A robotic mower has to climb 15 degrees on wet grass, and this tread gives each driven wheel its grip.

It goes round a glass-filled nylon rim. Measured outward from the wheel's inner edge, the rim's radius is 76 mm at 2 mm and tapers to 75.5 mm at 38 mm. A flange of 79 mm radius covers the first 2 mm. Six keys, 4 mm wide and 1.3 mm proud, run along the rim from 2 to 34 mm. A cover with an edge of 77 mm radius fills the space inside from 41.5 to 44 mm, where the wheel ends.

The axle stands 89 mm above the lawn. Peak torque is 4 N m. It should roll quietly on paving and survive sun and winter. 80,000 a year.

A separate stretched tyre could creep round the rim, so I mould TPE straight onto it. I don't rely on a bond to nylon: 4 N m make 52 N at the keys, or 9 N on each of six, about 0.2 MPa on their flanks.

The band is about 4 mm thick. From it lugs rise 9 mm to the 89 mm radius that the axle's height asks. They are wide at the root and 2.2 mm at the tip, so they dig in without folding over.

There are two rows of 24, offset by half a pitch. A new lug meets the ground every 12 mm instead of every 23 mm, which smooths the roll on paving. Low pads, 1 mm high, fill the gaps between them.

The offset also suits the mould: it parts between the rows, and each row has draft toward its own side. At the outer edge the band steps back to clear the cover.

The part in build123d (millimetres):

```python
"""Tyre."""

import math
from build123d import *

DRAFT = 1
AXLE_Z = 89
WHEEL_WIDE = 44
TREAD_R, RIM_R, LUGS = 80, 76, 24
RIM_Z = 38


def outward(points, closed=True):
    """For each corner of an anticlockwise outline, the way that moves its sides out by 1."""
    flat, n = [Vector(p[0], p[1]) for p in points], len(points)
    sides = [(flat[(i + 1) % n] - flat[i]).normalized().cross(Vector(0, 0, 1)) for i in range(n if closed else n - 1)]
    pairs = zip([sides[-1 if closed else 0], *sides], sides if closed else [*sides, sides[-1]])
    return [(a + b) / (1 + a.dot(b)) for a, b in pairs]


def outline(corners, z=0.0, grow=0.0):
    """A closed wire through corners (x, y, radius) at height z, moved out by grow."""
    if sum(a[0] * b[1] - a[1] * b[0] for a, b in zip(corners, [*corners[1:], corners[0]])) < 0:
        corners = corners[::-1]
    spots, n, runs = [Vector(c[0], c[1], z) + way * grow for c, way in zip(corners, outward(corners))], len(corners), []
    for i, (c, p) in enumerate(zip(corners, spots)):
        a, b = (spots[i - 1] - p).normalized(), (spots[(i + 1) % n] - p).normalized()
        if len(c) < 3 or not c[2]:
            runs.append([p])
            continue
        r, half = max(c[2] + (grow if a.cross(b).Z < 0 else -grow), 0.3), math.acos(a.dot(b)) / 2
        runs.append([p + a * (r / math.tan(half)), p + (a + b).normalized() * (r / math.sin(half) - r), p + b * (r / math.tan(half))])
    edges = []
    for run, after in zip(runs, [*runs[1:], runs[0]]):
        edges += [Edge.make_three_point_arc(*run)] if len(run) == 3 else []
        edges += [Edge.make_line(run[-1], after[0])] if (run[-1] - after[0]).length > 1e-5 else []
    return Wire(edges)


def tiers(corners, levels, at=Plane.XY):
    """A solid of one outline, through levels (z, grow)."""
    return Solid.make_loft([at * outline(corners, z, grow) for z, grow in levels], ruled=True)


def lean(height, draft=DRAFT):
    return abs(height) * math.tan(math.radians(draft))


def block(corners, z0, z1, draft=DRAFT, grow=0.0, at=Plane.XY):
    """The outline at z0, drawn to z1 with draft; a negative draft widens it."""
    return tiers(corners, [(z0, grow), (z1, grow - lean(z1 - z0, draft))], at)


def oblong(x, y, wide, long, radius=0):
    return [(x + a * wide / 2, y + b * long / 2, radius) for a, b in ((1, -1), (1, 1), (-1, 1), (-1, -1))]


def peg(x, y, d, z0, z1, draft=DRAFT, at=Plane.XY):
    """A round boss or core pin of diameter d at z0, drawn to z1 with draft."""
    foot = Plane((x, y, z0), x_dir=(1, 0, 0), z_dir=(0, 0, z1 - z0))
    return at * (Solid.make_cone(d / 2, d / 2 - lean(z1 - z0, draft), abs(z1 - z0), foot) if draft else Solid.make_cylinder(d / 2, abs(z1 - z0), foot))


def polar(radius, angle, x=0, y=0):
    return x + radius * math.cos(math.radians(angle)), y + radius * math.sin(math.radians(angle))


def turned(corners, angle):
    c, s = polar(1, angle)
    return [(p[0] * c - p[1] * s, p[0] * s + p[1] * c, *p[2:]) for p in corners]


def spun(profile):
    """A solid of revolution about Z from corners (r, z, radius)."""
    return Solid.revolve(Face(Plane.XZ * outline(profile)), 360, Axis.Z)


def rim_r(z):
    return RIM_R - lean(z - 2, 0.75)


def tyre_keys():
    return [block(turned(oblong(RIM_R - 0.3, 0, 3.2, 4), 30 + 60 * k), 2, RIM_Z - 4, 0.75) for k in range(6)]


foot, face, r = 2, WHEEL_WIDE, TREAD_R
middle = (foot + face) / 2
lug = [(r - 1.5, -3.6), (r + 2, -2.4, 6), (AXLE_Z, -1.1, 0.8), (AXLE_Z, 1.1, 0.8), (r + 2, 2.4, 6), (r - 1.5, 3.6)]
pad = oblong(r - 0.5, 0, 3, 9, 0.6)
with BuildPart() as tyre:
    add(spun([(rim_r(foot), foot), (r - 0.3, foot), (r, middle), (r - 0.3, face), (r - 2.7, face), (r - 2.8, face - 2.5), (rim_r(RIM_Z) + 0.05, face - 2.5), (rim_r(RIM_Z), RIM_Z)]))
    for end, start in ((face, 180 / LUGS), (foot, 0)):
        with PolarLocations(0, LUGS, start):
            add(block(lug, middle, end, 0.6))
    for end, start in ((face - 8, 0), (foot + 8, 180 / LUGS)):  # low pads between the lugs
        with PolarLocations(0, LUGS, start):
            add(block(pad, middle, end))
    add(tyre_keys(), mode=Mode.SUBTRACT)
    with PolarLocations(r - 1.5, 5, 180 / LUGS):
        add(peg(0, 0, 1.8, face, face - 0.6, 10), mode=Mode.SUBTRACT)

result = tyre.part
```
